An actuator raises and lowers a robot's tool boom. This part joins the end of its rod to the boom's top face. Datum: the axis of the joint, which lies across the boom.

- Boom: aluminium profile, 40 mm wide, its top face 28 mm below the axis. Two slots run along it, 10 mm either side of its centreline, and take M5 nuts.
- Rod: 20 mm diameter, with a 6 mm cross hole. It runs on 9 mm past the hole.
- The rod comes down from the hinge side at 36° to 53° to the boom, and must swing freely through that range.
- Force: up to 300 N, push or pull.
- Outdoors, dusty, with vibration from the blades.
- One a year.

A fork on a broad foot suits the rod and the slots. At 300 N it can be printed in PETG, standing on its foot.

The gap is 20.6 mm for the 20 mm rod, between cheeks 6 mm thick. Pressure in the pin holes is 300 / (2 × 6 × 6.1) = 4 MPa. The gap's floor lies 22 mm below the axis, so the rod's tail swings clear.

A pull can part the layers. Its share along the boom, 300 × cos 36° = 243 N, bends the cheeks with 5.3 N m at their root. They widen to 25 mm there, which keeps the bending stress near 4 MPa.

The foot is 48 × 40 × 6 mm, as wide as the boom, with four M5 holes 36 × 20 mm apart over the slots. Both cheeks are drilled 6.1 mm in one pass after printing, so the holes line up.

The model, in FreeCAD:

```python
"""Boom clevis. The origin is on the rod's pin."""

import math

import FreeCAD as App
import Part
from FreeCAD import Vector

CLEAR = {2.2: 2.5, 2.9: 3.2, 4: 4.5, 5: 5.5, 6: 6.6}  # clearance holes
BOOM_W = 40
BOOM_H = 20
BOOM_Z = -8
BOOM_TOP = BOOM_Z + BOOM_H / 2
BOOM_SLOT = BOOM_W / 4
LIFT_PIN_D = 6
CLEVIS_AT = (412.5, 30)
FORK_GAP, FORK_W, FORK_R = 20.6, 32.6, 10
CLEVIS_L, CLEVIS_T, CLEVIS_SCREW = 48, 6, 18
Y = Vector(0, 1, 0)
Z = Vector(0, 0, 1)
BOTH = (-1, 1)


def polar(r, angle):
    return r * math.cos(math.radians(angle)), r * math.sin(math.radians(angle))


def corners(size, middle=(0, 0)):
    return [(middle[0] + i * size[0] / 2, middle[1] + j * size[1] / 2) for i in BOTH for j in BOTH]


def holes(spots, way, d, depth):
    return [Part.makeCylinder(d / 2, depth, Vector(*spot), way) for spot in spots]


def lead_ins(spots, way, d, size=0.5):
    """Chamfers at the mouths of holes."""
    return [Part.makeCone(d / 2 + size, d / 2 - size, 2 * size, Vector(*spot), way) for spot in spots]


def on_z(spots, z):
    return [(x, y, z) for x, y in spots]


def tangent(centre, r, point, side):
    """Where a line from the point touches the circle."""
    dx, dy = point[0] - centre[0], point[1] - centre[1]
    u, v = polar(r, math.degrees(math.atan2(dy, dx) + side * math.acos(r / math.hypot(dx, dy))))
    return centre[0] + u, centre[1] + v


base = BOOM_TOP - CLEVIS_AT[1]
foot = (FORK_R + 2.5, base + CLEVIS_T)

plate = Part.makeBox(CLEVIS_L, BOOM_W, CLEVIS_T, Vector(-CLEVIS_L / 2, -BOOM_W / 2, base))
upright = [e for e in plate.Edges if abs(e.BoundBox.ZLength - CLEVIS_T) < 0.01]
plate = plate.makeFillet(2, upright)

touch = tangent((0, 0), FORK_R, foot, 1)
ears = []
for y in (-FORK_W / 2, FORK_GAP / 2):
    points = [
        Vector(-touch[0], y, touch[1]),
        Vector(-foot[0], y, foot[1]),
        Vector(foot[0], y, foot[1]),
        Vector(touch[0], y, touch[1]),
    ]
    sides = [Part.LineSegment(a, b).toShape() for a, b in zip(points, points[1:])]
    top = Part.Arc(points[-1], Vector(0, y, FORK_R), points[0]).toShape()
    face = Part.Face(Part.Wire(sides + [top]))
    ears.append(face.extrude(Y * ((FORK_W - FORK_GAP) / 2)))
part = plate.multiFuse(ears).removeSplitter()

cuts = holes([(0, -FORK_W / 2, 0)], Y, LIFT_PIN_D + 0.1, FORK_W)
cuts += lead_ins([(0, -FORK_W / 2, 0)], Y, LIFT_PIN_D + 0.1)
cuts += holes(on_z(corners((2 * CLEVIS_SCREW, 2 * BOOM_SLOT)), base), Z, CLEAR[5], CLEVIS_T)
for tool in cuts:
    part = part.cut(tool)

result = part.removeSplitter()
Part.show(result)
```
